A grill's fan fills the room under a flat hood with air. This part leads that air up to the fire.

- Datum: the hood's top face. It has a 44 mm hole on the grill's axis and is flat out to 37 mm radius.
- The removable bowl has a 46 mm hole whose upper edge lies 38 mm above the datum. The user lowers it over this part without seeing it.
- A plate above the bowl has its underside at 45.5 mm, which must not be touched. It has a 40 mm air hole on the grill's axis. The charcoal lies above it on a floor with no holes within 26 mm of the axis.
- Free area for air: 300 mm² or more.
- Lumps of charcoal must not fall through to the fan room. Hot ash will land on the part.
- Fat may pool in the bowl round the hole, whose edge is raised 6 mm above the bowl's floor.
- 100,000 a year.

Ash and heat call for metal, and 0.46 mm 304 neither rusts nor needs a coating. A drawn cup with a flange has no seam to leak or rust. Its blank is about 109 mm across for a 44 mm tube, a ratio of 2.5. That is too much for one draw, so it takes three, with an anneal.

The tube ends 43 mm above the hood. It stands 5 mm out of the bowl's hole and stays 2.5 mm under the plate. A diameter of 44 mm leaves 1 mm of play all round, and the 4 mm radius at the top leads the bowl on. Fat runs down that gap only if it pools more than 6 mm deep.

The cup's end stays closed except for 19 holes of 5.5 mm: 451 mm² for the air, while larger lumps stay out. Smaller embers can fall through to the fan room; the charcoal's floor, closed over the plate's air hole, keeps most of them away. They are pierced after drawing, so they remain round. The flange, 66 mm across, lies on the flat of the hood and has four holes for 3 mm rivets.

The part in CadQuery (millimetres):

```python
"""Air tube. Its pierced top keeps lumps of charcoal out; its round nose leads the bowl on.

z = 0 is the table that the grill stands on; the hood's top face, the datum, is at z = 46.
"""

from math import cos, radians, sin
import cadquery as cq

THIN_T = 0.46
FLANGE_Z = 204
RIVET_HOLE_D = 3.2
HOOD_Z = 46
TUBE_Z, TUBE_R, TUBE_TOP, TUBE_FLANGE_R = HOOD_Z + THIN_T, 22, 89, 33
TUBE_NOSE_R, TUBE_FOOT_R = 4, 2.5
TUBE_HOLE_D, TUBE_RINGS, TUBE_RIVETS = 5.5, [(0, 1), (7.5, 6), (15, 12)], [(27.5, 4)]


def ring_spots(rings):
    return [(r * cos(radians(360 * k / n)), r * sin(radians(360 * k / n))) for r, n in rings for k in range(n)]


# A round pressing before it is pierced.
tube = (
    cq.Workplane("XZ")
    .moveTo(0, TUBE_TOP)
    .lineTo(TUBE_R - TUBE_NOSE_R, TUBE_TOP)
    .tangentArcPoint((TUBE_R, TUBE_TOP - TUBE_NOSE_R), relative=False)
    .lineTo(TUBE_R, TUBE_Z + TUBE_FOOT_R)
    .tangentArcPoint((TUBE_R + TUBE_FOOT_R, TUBE_Z), relative=False)
    .lineTo(TUBE_FLANGE_R, TUBE_Z)
    .lineTo(TUBE_FLANGE_R, HOOD_Z)
    .lineTo(TUBE_R + TUBE_FOOT_R, HOOD_Z)
    .tangentArcPoint((TUBE_R - THIN_T, TUBE_Z + TUBE_FOOT_R), relative=False)
    .lineTo(TUBE_R - THIN_T, TUBE_TOP - TUBE_NOSE_R)
    .tangentArcPoint((TUBE_R - TUBE_NOSE_R, TUBE_TOP - THIN_T), relative=False)
    .lineTo(0, TUBE_TOP - THIN_T)
    .close()
    .revolve(360, (0, 0, 0), (0, 1, 0))
)

air_holes = cq.Workplane("XY").pushPoints(ring_spots(TUBE_RINGS)).circle(TUBE_HOLE_D / 2).extrude(FLANGE_Z)
rivet_holes = cq.Workplane("XY").pushPoints(ring_spots(TUBE_RIVETS)).circle(RIVET_HOLE_D / 2).extrude(FLANGE_Z)

result = tube.cut(air_holes).cut(rivet_holes)
```
